- Loose strip that covers one lane of ten reagent bottles in an analyzer's deck; a needle dips through it. Two per machine, 400 a year.
- It lies in an opening 384 mm long, beside other strips at 42 mm pitch, and should end level with the 1.52 mm deck sheet.
- Measured from the opening's front edge: support ledges reach to 6.1 mm in front and begin 375.9 mm back. Bottle centres are on the lane's middle, the first at 31.5 mm, then every 33 mm.
- At the rear edge a deck tongue, 5.4 mm wide and 4.2 mm long, points forward 10 mm right of the middle. The strip must fit one way round only.
- Bottle necks are 14 mm inside and the needle is 1.2 mm thick. Its nut, 6.4 mm across the corners, follows it through the strip when a bottle runs low. The bottles end 17 mm below the strip.
- The bottle rack's grip stands under the strip's right edge, 161 to 221 mm from the opening's front edge, and ends 1.5 mm below the strip.
- Expect spilt reagent, disinfectant and a finger's press of 10 N.

Spills and disinfectant call for stainless steel, and a flat strip needs only a laser and polishing. The sheet is 1.52 mm, the same as the deck, so the surfaces end level.

The strip is 383 mm long and 41.6 mm wide. That leaves 0.5 mm at each end and 0.4 mm between neighbours, enough to lift it out. Ten 11 mm holes stand over the bottles. They are smaller than the necks, so they cover the rims, yet give the needle 4.9 mm on each side, and its nut 2.3 mm.

A notch 6 mm wide and 4 mm deep at the rear takes the tongue. It sits 10 mm off the middle, so a strip turned round won't drop in.

Ten newtons at mid-span would bend it about 5 mm if it hung free, well short of the bottles. In fact its right edge lands on the rack's grip 1.5 mm down, and the grip bears part of the press. Even without the grip, the stress beside a hole is 78 MPa (925 N mm over 11.8 mm³), so it springs back.

The part in FreeCAD (millimetres):

```python
"""Reagent cover ten. x = 0 is the lane's middle, y runs to the rear with the opening's front edge at y = 54.5, and z = 0 is the strip's underside."""

import FreeCAD as App
import Part
from FreeCAD import Vector

SKIN = 1.52
REAGENT_PITCH = 42
REAGENT_Y, BOTTLE_PITCH, REAGENT_HOLE = 383, 33, 11
COVER_Y = (55, 438)
COVER_KEY, COVER_KEYS = (6, 4), (-10, 0, 10, 10)  # a notch in each cover's rear end takes a tongue of the deck


def block(u0, u1, v0, v1, start, end, r):
    box = Part.makeBox(u1 - u0, v1 - v0, end - start, Vector(u0, v0, start))
    upright = [e for e in box.Edges if e.BoundBox.ZLength > (end - start) / 2]
    return box.makeFillet(r, upright)


def holes(d, places, start, end):
    return [Part.makeCylinder(d / 2, end - start, Vector(u, v, start)) for u, v in places]


lane = 2
bottles = range(10)

cover = block(-REAGENT_PITCH / 2 + 0.2, REAGENT_PITCH / 2 - 0.2, *COVER_Y, 0, SKIN, 1)
cuts = holes(REAGENT_HOLE, [(0, REAGENT_Y - k * BOTTLE_PITCH) for k in bottles], 0, SKIN)
key_x = COVER_KEYS[lane]
cuts.append(block(key_x - COVER_KEY[0] / 2, key_x + COVER_KEY[0] / 2,
                  COVER_Y[1] - COVER_KEY[1], COVER_Y[1] + COVER_KEY[1], 0, SKIN, 1))

result = cover.cut(cuts)
Part.show(result)
```
